Air leaves a freeze dryer's ice trap through this pipe on its way to the pump connection at the front. From the pot's vertical axis at bench level (x right as seen from the front, y to the rear, z up, mm), it passes through the 1.5 mm pot wall at x = 110, z = 288, where a hose elbow ending at x = 70 slips its 12 mm rubber sleeve over the inner end as far as x = 87; a 9.5 mm gauge pipe branches off at (185, 0, 130), heading 10° right of straight forward, and the pump connector's 12.8 mm socket, 10 deep, opens rearward at (-55, -196, 51). Past x = 143 the route stays outside foam 286 across that reaches down to z = 97, clear of 25 mm pillars at (±150, ±70), above the deck at z = 27 and inside the cabinet wall at x = 231; it holds full vacuum, meets water vapour and 70% ethanol, and 200 are wanted yearly.

One bent tube joins pot and connector, so the gauge's branch is the only joint between them that could leak. It is 316 stainless steel, which welds to the pot and withstands water and ethanol, draw bent from 12.7 × 1.2 mm tube. Vacuum stresses it to only 0.101 × 12.7 / (2 × 1.2) = 0.5 MPa. The wall is chosen near the pot's 1.5 mm, for an even weld.

The pipe starts at x = 72, which leaves 2 mm to the elbow and gives the sleeve 15 mm to grip. It runs out to x = 185, clear of the foam, drops to the connector's height, and crosses under the foam in one slanting run. That run passes the front right pillar with 23 mm to spare.

All three bends have a 26 mm radius, just over twice the diameter, with straights between them for the bender's clamp. The gauge's 9.6 mm hole lies on the upright straight and goes through one wall only, so there is a single opening to weld.

CAD program (OpenSCAD, mm):

```openscad
// Vacuum pipe.

$fn = 96;
eps = 0.01;

THICK = 2;
PANEL_FRONT = -3;
PANEL_BACK = PANEL_FRONT + THICK;
PORT_Z = 51;
VALVE_X = -130;
PORT_PITCH = 75;
PUMP_X = VALVE_X + PORT_PITCH;
POT_Y = 252;
VACUUM_X = 185;
VACUUM_Z = 288;
ELBOW_X = 32;
ELBOW_LEG = 38;
GAUGE_ANGLE = -80;
TEE_Z = 130;
HALF_INCH = [12.7, 1.2, 26];  // diameter, wall, bend radius
OUTLET = [9.5, 1.2, 20];
PLAY = 0.1;
SOCKET = 10;
BODY_L = 57;
PIPE_END = PANEL_BACK + BODY_L - SOCKET;
VACUUM_RUN = [
    [ELBOW_X + ELBOW_LEG + 2, POT_Y, VACUUM_Z],
    [VACUUM_X, POT_Y, VACUUM_Z],
    [VACUUM_X, POT_Y, PORT_Z],
    [PUMP_X, 110, PORT_Z],
    [PUMP_X, PIPE_END, PORT_Z]
];
TEE = [VACUUM_X, POT_Y, TEE_Z];

function unit(v) = v / norm(v);

// v turned by the angle t about the unit vector n
function turn(v, n, t) =
    v * cos(t) + cross(n, v) * sin(t) + n * (n * v) * (1 - cos(t));

// Sections [centre, u, v] round the corners of a run, from corner i to its end
function sections(run, radius, u, v, i = 1) =
    i == len(run) - 1 ? [[run[i], u, v]] :
    let (
        a = unit(run[i] - run[i - 1]),
        b = unit(run[i + 1] - run[i]),
        n = unit(cross(a, b)),
        bend = acos(a * b),
        inward = cross(n, a),
        centre = run[i] - a * radius * tan(bend / 2) + inward * radius,
        steps = ceil(bend * $fn / 360)
    )
    concat(
        [for (k = [0 : steps])
            let (t = bend * k / steps)
            [centre - radius * turn(inward, n, t), turn(u, n, t), turn(v, n, t)]],
        sections(run, radius, turn(u, n, bend), turn(v, n, bend), i + 1)
    );

// A solid bent rod along a run that sets out along +x, longer by over at each end
module bent_rod(run, d, radius, over = 0) {
    last = len(run) - 1;
    path = [for (i = [0 : last])
        i == 0 ? run[0] - over * unit(run[1] - run[0]) :
        i == last ? run[last] + over * unit(run[last] - run[last - 1]) :
        run[i]];
    u = [0, 1, 0];
    v = [0, 0, 1];
    rings = concat([[path[0], u, v]], sections(path, radius, u, v));
    n = $fn;
    m = len(rings);

    polyhedron(
        points = [for (s = rings, j = [0 : n - 1])
            s[0] + d / 2 * (s[1] * cos(360 * j / n) + s[2] * sin(360 * j / n))],
        faces = concat(
            [[for (j = [0 : n - 1]) j]],
            [for (k = [0 : m - 2], j = [0 : n - 1])
                [k * n + j, (k + 1) * n + j, (k + 1) * n + (j + 1) % n]],
            [for (k = [0 : m - 2], j = [0 : n - 1])
                [k * n + j, (k + 1) * n + (j + 1) % n, k * n + (j + 1) % n]],
            [[for (j = [n - 1 : -1 : 0]) (m - 1) * n + j]]
        ),
        convexity = 6
    );
}

// A bent tube, with its origin at the first point of its run.
module tube(run, d, wall, radius) {
    path = [for (p = run) p - run[0]];
    difference() {
        bent_rod(path, d, radius);
        bent_rod(path, d - 2 * wall, radius, eps);
    }
}

difference() {
    tube(VACUUM_RUN, HALF_INCH[0], HALF_INCH[1], HALF_INCH[2]);

    // for the gauge's pipe
    translate(TEE - VACUUM_RUN[0])
        rotate([0, 0, GAUGE_ANGLE])
            rotate([0, 90, 0])
                cylinder(d = OUTLET[0] + PLAY, h = HALF_INCH[0]);
}
```
